Please design the hatch over the battery of our survey drone. Crews open it before every flight, with one hand and no tools.

Heights are from the ground, lengths from a plane 2 mm ahead of the pod's nose tip. The opening runs from 62 to 270 mm, with a level seam at height 214. The hatch continues the pod's rounded skin, whose widest line is at height 182: half width 57 and crown 234 at 62 mm; 80 and 263 at 150 mm; 86 and 277 at 220 mm.

The shell has four 6 × 2 mm magnets flush in the seam: 58 mm either side of centre at 112 mm, and 78 mm either side at 262 mm. Each sits in a foam pad of the shell, 11 mm long and 12 mm deep, whose inner face is 5.5 mm nearer the centre than the magnet's middle. The battery is 66 mm wide and its top is at 213.5.

Let in cooling air through at least 400 mm². Suction at 20 m/s is about 7 N. Outdoor use, up to 45 °C; 300 a year.

The hatch has to stay shut against 7 N, come off by hand and admit air. It is moulded in foam as a shell with a 4.3 mm wall, so the skin's double curve comes straight from the mould.

Four 6 × 2 mm magnets sit in pockets opposite those in the shell. Each needs to hold less than 2 N. Magnets don't locate a lid sideways, so a tapered lip beside each one reaches 6 mm down into the opening and leads it in. The lips stay more than 45 mm from the centre, clear of the battery. A 0.4 mm gap at each end keeps the foam from binding.

The air inlet is a 28 mm wide ramp that ends in a slot 18 mm long, which gives 504 mm². A finger hooks under the slot's rear edge to lift the hatch, so no handle stands in the airflow. The foam is thicker round the inlet, because the ramp cuts deeper than the wall.

The part in CadQuery (millimetres):

```python
"""Battery hatch."""

import math
import cadquery as cq

SIDES = (1, -1)  # left, right
GLUE = 0.06
POD_WALL = 4.3
POD = [(2, 3, 179, 182, 185, 2, 2), (3, 8, 175, 182, 189, 2, 2), (6, 15, 169, 182, 195, 2, 2), (12, 24, 162, 182, 202, 2, 2),
       (24, 35, 154, 182, 212, 2.1, 2.1), (40, 46, 146, 182, 223, 2.1, 2.1), (62, 57, 138, 182, 234, 2.2, 2.2),
       (85, 66, 131, 182, 243, 2.3, 2.2), (150, 80, 118, 182, 263, 2.6, 2.2), (220, 86, 111, 182, 277, 2.8, 2.2),
       (300, 88, 105, 182, 284, 2.8, 2.2), (380, 87, 102, 179, 282, 2.8, 2.2), (460, 80, 102, 173, 267, 2.8, 2.2),
       (540, 63, 109, 163, 241, 2.7, 2.2), (600, 43, 121, 157, 211, 2.4, 2.2), (635, 28, 130, 154, 188, 2.2, 2.1), (657, 17, 136, 153, 170, 2, 2)]
RIB_LINE = [(68, 47, 145, 182, 223, 3.5, 2.2), (100, 57, 137, 182, 235, 3.5, 2.2), (150, 67, 130, 182, 250, 3.2, 2.2),
            (220, 73, 123, 182, 264, 3, 2.2), (300, 75, 117, 182, 271, 3, 2.2), (380, 74, 114, 179, 269, 3, 2.2), (460, 67, 114, 173, 254, 3, 2.2),
            (545, 49, 121, 163, 226, 2.8, 2.2), (610, 26, 134, 156, 192, 2.3, 2.2)]  # the inner edge of its ribs
NOSE_Y = 62
RIB_W = 9.5
BATTERY_HATCH = [(NOSE_Y, 214), (270, 214)]  # y, z along its seam
HATCH_LIP, LIP_LEAD, HATCH_GAP, PAD = 6, 2.5, 0.4, 11
BATTERY_MAGNETS = [(58, 112, 214), (78, 262, 214)]
MAGNET_D, MAGNET_H = 6, 2
INLET_HALF, INLET = 14, ((182, 268), (232, 271), 250)  # y, z at both ends of the air inlet's ramp, and the end of its slot
PLATE = 1.5
FRONT_Y = 78  # front face of the bulkhead


def sin(angle):
    return math.sin(math.radians(angle))


def cos(angle):
    return math.cos(math.radians(angle))


def about(middle, width):
    return middle - width / 2, middle + width / 2


def box(x, y, z):
    """A block between two values of x, of y and of z."""
    x, y, z = sorted(x), sorted(y), sorted(z)
    return cq.Workplane("XY").box(x[1] - x[0], y[1] - y[0], z[1] - z[0], centered=False).translate((x[0], y[0], z[0]))


def even(rows, count):
    """Sections at even steps, on curves that pass through the given ones and never overshoot them."""
    steps = [math.hypot(b[0] - a[0], max(abs(v - u) for u, v in zip(a[1:], b[1:]))) for a, b in zip(rows, rows[1:])]
    rates = [[(v - u) / h for u, v in zip(a, b)] for a, b, h in zip(rows, rows[1:], steps)]
    slopes = [rates[0], *([2 * p * q / (p + q) if p * q > 0 else 0 for p, q in zip(a, b)] for a, b in zip(rates, rates[1:])), rates[-1]]
    out = []
    for i in range(count):
        s, k = i * sum(steps) / (count - 1), 0
        while k < len(steps) - 1 and s > steps[k]:
            s, k = s - steps[k], k + 1
        t, h = s / steps[k], steps[k]
        out.append([(1 + 2 * t) * (1 - t) ** 2 * a + t * (1 - t) ** 2 * h * p + t * t * (3 - 2 * t) * b + t * t * (t - 1) * h * q
                    for a, b, p, q in zip(rows[k], rows[k + 1], slopes[k], slopes[k + 1])])
    return out


def grown(rows, by):
    return [(y, half + by, belly - by, mid, crown + by, *fullness) for y, half, belly, mid, crown, *fullness in rows]


def ring(y, half, belly, mid, crown, below, above):
    """A rounded section across y."""
    points = []
    for angle in range(0, 360, 18):
        n, high = (above, crown - mid) if cos(angle) > 0 else (below, mid - belly)
        r = (abs(sin(angle)) ** n + abs(cos(angle)) ** n) ** (-1 / n)
        points.append(cq.Vector(half * r * sin(angle), y, mid + high * r * cos(angle)))
    return cq.Wire.assembleEdges([cq.Edge.makeSpline(points, periodic=True, parameters=list(range(21)))])


def hull(rows, count):
    return cq.Workplane(obj=cq.Solid.makeLoft([ring(*row) for row in even(rows, count)]))


def pod_ribs():
    """What stands inside the wall: a rib at the bulkhead, and backing for the inlet."""
    rib = box(about(0, 160), about(FRONT_Y + PLATE / 2, RIB_W), (0, 400))
    backing = box(about(0, 2 * INLET_HALF + 10), (INLET[0][0] - 4, INLET[2] + 5), (230, 400))
    return rib.union(backing).cut(hull(RIB_LINE, 18))


def pod_room():
    """The hollow of the pod, less its ribs and magnet pads."""
    room = hull(grown(POD[4:], -POD_WALL), 36).cut(pod_ribs())
    for x, y, z in BATTERY_MAGNETS:
        for side in SIDES:
            room = room.cut(box((side * (x - PAD / 2 - 5), side * 100), about(y, PAD), (z - HATCH_LIP, z + 100)))
    return room


def lid(seam, magnets):
    (start, z_seam), (end, _) = seam
    opening = box((-120, 120), (start + HATCH_GAP, end - HATCH_GAP), (z_seam, 400))
    piece = hull(POD, 48).intersect(opening).cut(pod_room())
    for x, y, z in magnets:
        pockets = (
            cq.Workplane("XY", origin=(0, 0, z))
            .pushPoints([(side * x, y) for side in SIDES])
            .circle((MAGNET_D + GLUE) / 2)
            .extrude(MAGNET_H)
        )
        piece = piece.cut(pockets)
    for x, y, z in magnets:  # a tapered lip beside each magnet leads it into the opening
        inner, outer = x - PAD / 2 - 5, x - PAD / 2 - HATCH_GAP
        lip = [(inner, z), (inner, z - HATCH_LIP), (outer - LIP_LEAD, z - HATCH_LIP), (outer, z - 2), (outer, z)]
        for side in SIDES:
            piece = piece.union(
                cq.Workplane("XZ", origin=(0, y, 0))
                .polyline([(side * u, v) for u, v in lip])
                .close()
                .extrude(PAD / 2, both=True)
            )
    return piece


def make_battery_hatch():
    start, end, slot_end = INLET
    inlet = (
        cq.Workplane("YZ")
        .polyline([(start[0], 290), start, end, (end[0], 245), (slot_end, 245), (slot_end, 290)])
        .close()
        .extrude(INLET_HALF, both=True)
    )
    return lid(BATTERY_HATCH, BATTERY_MAGNETS).cut(inlet)  # air inlet; a finger hooks under its rear edge


result = make_battery_hatch()
```
